Inside a toy robot's head, each ear is tied to the head shell by a small link, which this brief covers. Its screws must not show from outside. Datum: the top of a screw tube in the head, with its axis upright and x pointing outward.

- Tube: 5.9 mm across at the top. A 2.3 mm tapping screw comes up through it and stands 6.5 mm proud.
- Ear: two posts end at x 27, 6 mm either side of the centre line and 3.1 mm up, each for a 2.3 mm tapping screw driven outward.
- The ear's seat is 17.4 mm wide and 6.3 mm high.
- On the way out the link passes a notch in the head shell, 6.6 mm wide. The shell ends at x 23.4, and the heads of the ear's screws, 1.9 mm high, must clear it.
- Load: a child tugs the ear outward with 50 N.
- 200,000 a year, indoor use.

A 50 N pull has to travel 27 mm from the ear's two screws to one upright screw. I use a trough, 6.4 mm wide and 6.2 high, with a boss at one end and a cross plate at the other. It is moulded in ABS.

The trough has 1.1 mm side walls and a 1.3 mm floor, about 19 mm² in all, so the pull gives under 3 MPa on average. A solid bar would only sink and cool slowly.

The plate is the critical place. It is 17.4 mm wide and 1.5 thick at its foot, which the draft thins to 1.37 at the top, 1.43 on average, and each screw sits 2.8 mm outside the trough: 25 × 2.8 / (6.2 × 1.43²/6) = 33 MPa. ABS takes that, but with little to spare.

The boss has a 1.8 mm pilot right through. The plate's two 2.5 mm holes lie across the mould's opening, so a slide forms them.

The part in build123d (millimetres):

```python
"""Ear key. A trough along x with a plate for the ear at its end. The origin is where its boss stands on the head's screw tube."""

from math import radians, tan
from build123d import *

WALL = 1.5
RIB = 1.0
SLIM_DRAFT = 0.6
X = Vector(1, 0, 0)
Z = Vector(0, 0, 1)
PILOT = 1.8
CLEAR = 2.5
BOSS = 4.8
EAR_Y = -4.2
EAR_RIBS = 6  # from the centre line to each of the ear's posts
HEAD_SCREW = (15.5, EAR_Y)
KEY_W, KEY_H, KEY_BACK, KEY_PLATE = 6.4, 6.2, 42.5, 17.4


def peg(at, way, d, length, draft=SLIM_DRAFT):
    """A boss or a hole, d across at its start, which narrows by the draft; a negative draft widens it."""
    if not draft:
        return Solid.make_cylinder(d / 2, length, Plane(at, z_dir=way))
    return Solid.make_cone(d / 2, d / 2 - length * tan(radians(draft)), length, Plane(at, z_dir=way))


def pilot(at, way, depth, d=PILOT):
    """The cored hole for a tapping screw, with its lead-in."""
    return turned(at, way, [(0, 0), (d / 2 + 0.25, 0), (d / 2, 0.3), (d / 2 - depth * tan(radians(SLIM_DRAFT)), depth), (0, depth)])


def turned(at, way, profile):
    """A solid of revolution from corners (radius, height); a corner of four numbers is reached on an arc through the last two."""
    plane = Plane(at, z_dir=way)
    spot = lambda r, h: plane.from_local_coords((r, 0, h))
    edges = [Edge.make_three_point_arc(spot(*a[:2]), spot(*b[2:]), spot(*b[:2])) if len(b) > 2 else Edge.make_line(spot(*a[:2]), spot(*b))
             for a, b in zip(profile, [*profile[1:], profile[0]])]
    return Solid.revolve(Face(Wire(edges)), 360, Axis(at, way))


def block(plane, u0, u1, v0, v1, length, draft=SLIM_DRAFT):
    """A rib or pocket on a rectangle of the plane, which narrows by the draft over its length."""
    (u0, u1), (v0, v1), d = sorted((u0, u1)), sorted((v0, v1)), abs(length) * tan(radians(draft))
    return Solid.make_loft([plane * Wire.make_polygon([(u0 + k, v0 + k, h), (u1 - k, v0 + k, h), (u1 - k, v1 - k, h), (u0 + k, v1 - k, h)])
                            for h, k in ((0, 0), (length, d))], ruled=True)


def at_z(z):
    return Plane.XY.offset(z)


def key_holes():
    return [peg((KEY_BACK - HEAD_SCREW[0], s * EAR_RIBS, KEY_H / 2), -X, CLEAR, WALL, 0) for s in (1, -1)]


back = KEY_BACK - HEAD_SCREW[0]
with BuildPart() as key:
    add([peg((0, 0, 0), Z, KEY_W, KEY_H), block(Plane.XY, 0, back - 0.5, -KEY_W / 2, KEY_W / 2, KEY_H)])
    add(block(Plane.XY, back - WALL, back, -KEY_PLATE / 2, KEY_PLATE / 2, KEY_H))
    add(block(at_z(KEY_H), BOSS / 2, back - WALL, RIB + 0.1 - KEY_W / 2, KEY_W / 2 - RIB - 0.1, 1.3 - KEY_H), mode=Mode.SUBTRACT)
    add([pilot((0, 0, 0), Z, KEY_H), *key_holes()], mode=Mode.SUBTRACT)

result = key.part
```
